A gas mass flow controller is built as a row of metal blocks with the gas running through the middle. One plate closes each end of the row and takes the customer's pipe.

Positions are from the gas axis.
- Pipe: female G1/4 to ISO 228 on the axis, at least 12 mm of thread, with a flat face round the mouth for a bonded seal.
- Blocks: 60 mm wide, 34.5 mm high, centred on the axis. Their underside is the mounting face, so nothing may project below it.
- Block threads: four M3, 9.5 mm deep, 33 mm apart across and 25 mm apart in height.
- Joint: the inlet block's bore opens to 27 mm. A 28 x 1.5 mm O-ring seals outside it.
- At the inlet, a wave washer of 25.6 mm outside and 21.4 mm inside diameter presses on the plate with 20 to 60 N.
- Dry air, nitrogen or argon, 10 bar gauge, -10 to 70 °C.
- The inlet plate comes off for cleaning.
- One design for both ends: 6,000 a year.

The plate has to carry a pipe thread, seal against a block and come off easily. It is milled from 6061-T6 bar and anodised, 60 x 34.5 mm like the blocks.

At 15 mm thick, tapped right through, it gives 14.7 mm of thread after the bevel at the mouth. The same hole is the gas passage.

The O-ring groove is in the back face, 30.6 mm outside and 2.2 mm wide. The ring measures 31 mm, so the groove grips it while the plate is offered up. The depth of 1.15 mm squeezes the 1.5 mm cord by 23 %, with metal as the stop. The groove starts at 26.2 mm, so the wave washer still bears on flat metal inside it.

At 10 bar the load is 1 N/mm² × 735 mm² = 735 N, or 184 N on each of four M3 screws. Their heads sit in counterbores 3.4 mm deep, below the face that the pipe fitting seals on.

The model, in OpenSCAD:

```openscad
// End plate.

$fn = 96;

CLEAR = 3.4;  // M3
WIDTH = 60;
HEIGHT = 34.5;
EDGE = 0.3;
PLATE_L = 15;
PORT_D = 13.157;
PORT_MOUTH = 13.8;
PLATE_SCREWS = [33, 25];
PLATE_SINK_D = 7;
PLATE_SINK = 3.4;
CORD = 1.5;
PLATE_RING = 28;
GROOVE_W = 2.2;
GROOVE_DEPTH = 1.15;
GROOVE_GRIP = 0.4;  // the outer wall of a face groove grips its ring

eps = 0.01;

function corners(size) =
    [for (s = [[-1, -1], [-1, 1], [1, 1], [1, -1]]) [s.x * size.x / 2, s.y * size.y / 2]];

module ring_gland(bore) {
    radius = (bore - GROOVE_GRIP) / 2 + CORD;
    difference() {
        circle(radius);
        circle(radius - GROOVE_W);
    }
}

module ring_groove(bore) {
    translate([0, 0, -eps])
        linear_extrude(GROOVE_DEPTH + eps)
            ring_gland(bore);
}

module block_outline(length, width) {
    hull() {
        square([length - 2 * EDGE, width], center = true);
        square([length, width - 2 * EDGE], center = true);
    }
}

module block(length, width, height) {
    hull() {
        translate([0, 0, EDGE])
            linear_extrude(height - 2 * EDGE)
                block_outline(length, width);
        linear_extrude(height)
            offset(delta = -EDGE)
                block_outline(length, width);
    }
}

module port() {
    sink = (PORT_MOUTH - PORT_D) / 2;  // 90 degree countersink
    translate([0, 0, -eps])
        cylinder(d = PORT_D, h = PLATE_L + 2 * eps);
    translate([0, 0, PLATE_L - sink])
        cylinder(r1 = PORT_D / 2, r2 = PORT_MOUTH / 2 + eps, h = sink + eps);
}

module screw_hole() {
    translate([0, 0, -eps])
        cylinder(d = CLEAR, h = PLATE_L + 2 * eps);
    translate([0, 0, PLATE_L - PLATE_SINK])
        cylinder(d = PLATE_SINK_D, h = PLATE_SINK + eps);
}

module plate() {
    difference() {
        block(WIDTH, HEIGHT, PLATE_L);
        port();
        for (p = corners(PLATE_SCREWS))
            translate(p)
                screw_hole();
        ring_groove(PLATE_RING);
    }
}

plate();
```
